When a tracked robot comes down on a stair edge, its thin floor sheet needs a beam behind it. Ten such beams are needed a year. Each lies lengthwise on the sheet between two end walls 228 mm apart. Ledges on those walls reach 3.5 mm inward, with undersides 8.1 mm above the sheet, and hold the beam's ends down. Three M3 screws come up through the sheet at mid-length and 52 mm either side of it. A tray of electronics lies 10 mm above the sheet and must not be touched. The worst load is the whole robot, 245 N, upward at mid-span on one beam. The place is dry.

Height is scarce here, so strength has to come from the alloy. I saw the beam from 10 × 8 mm bar in 7075 and tap three M3 holes through it; nothing else needs machining.

It is 226 mm long. That leaves 1 mm at each end for assembly and puts 2.5 mm under each ledge, with 0.1 mm above for sealant.

At mid-span, 245 N × 223.5 mm / 4 = 13.7 N m. The middle screw hole leaves 7 mm of width, so the section modulus is 7 × 8² / 6 = 75 mm³ and the stress 183 MPa. 7075 yields near 480, while 6061, near 275, would leave little for a hard landing.

Alone, the beam would bend 1.9 mm, just under the 2 mm below the tray. The sheet, bonded and screwed to it, adds some stiffness, but this gap is the tight spot.

The part in build123d (millimetres):

```python
"""Keel. Bonded and screwed inside the bottom deck: each bears the robot's weight, with its ends under the bulkheads' lower ledges."""

from build123d import *

HULL_L = 240
WALL_T = 6
KEEL = (HULL_L - 2 * WALL_T - 2, 10, 8)
RUNNER_SCREW_MID = 52
LOW = (Align.CENTER, Align.CENTER, Align.MIN)
HIGH = (Align.CENTER, Align.CENTER, Align.MAX)


def holes(plane, points, d, depth, lead=0):
    """Holes that go into a plane from above, as one cutter."""
    with BuildPart() as cutter:
        with Locations(plane), Locations(*points):
            Cylinder(d / 2, depth, align=HIGH)
            if lead:
                Cone(d / 2, d / 2 + lead, lead, align=HIGH)
    return cutter.part


def top(z):
    return Plane.XY.offset(z)


BULKHEAD_X = (HULL_L - WALL_T) / 2
RUNNER_SCREW_X = (-BULKHEAD_X, -RUNNER_SCREW_MID, 0, RUNNER_SCREW_MID, BULKHEAD_X)
KEEL_SCREW_Y = RUNNER_SCREW_X[1:-1]

with BuildPart() as part:
    Box(*KEEL, align=LOW)
    add(holes(top(KEEL[2]), [(x, 0) for x in KEEL_SCREW_Y], 3, KEEL[2]), mode=Mode.SUBTRACT)

result = part.part
```
